Design the side plate for the outlet head of a placing boom; each head has two, so 120 a year. Between them lies a U-shaped shroud of 2.5 mm sheet, 340 mm high and 452 mm long, with outside corners of 82.5 mm radius at its closed end. Its open end meets a flat back plate, which is the datum. The side plate closes the shroud's flank and carries a wheel's axle, whose round foot is 70 mm in diameter and sits at half height, 302 mm from the back plate. When a crane lays the boom down, the wheel takes 1.7 kN, with its tyre's middle 88.5 mm out from the plate. Expect mud and wet concrete.

The outline follows the shroud: 452 × 340 mm, square where it meets the back plate, and rounded to 82.5 mm at the two far corners. Plate and shroud edges then lie flush, and one weld can run all the way round.

The wheel settles the thickness. Its 1.7 kN acts 88.5 mm out, so the axle's foot tries to bend the plate out of its plane with 150 N m. The shroud's 2.5 mm sheet would be a poor base for that. I double it to 5 mm and use S355. The back plate and the shroud hold the edges.

The axle's foot is welded on the surface, so the plate needs no hole, and nothing weakens it where the bending is greatest.

It is laser-cut flat. Without holes it has no left or right hand.

CAD program (CadQuery, mm):

```python
"""Head side."""

import math
import cadquery as cq


def cos(degrees):
    return math.cos(math.radians(degrees))


REACH = 20000
ARM = 11400  # slew axis to elbow axis
FALL = 55
APEX_X = 6440
MOUTH_S = (REACH - ARM - APEX_X) / cos(FALL)
HEAD_S = 3230
HEAD_H = 340
HEAD_R = 80
HEAD_SIDE_T = 5
HEAD_BACK_T = 4
SHROUD_T = 2.5
HEAD_END = MOUTH_S - 80
HEAD_L = HEAD_END - HEAD_S - HEAD_BACK_T

result = (
    cq.Workplane("XY")
    .box(HEAD_L, HEAD_H, HEAD_SIDE_T, centered=(False, True, False))
    .edges("|Z and >X")
    .fillet(HEAD_R + SHROUD_T)
)
```
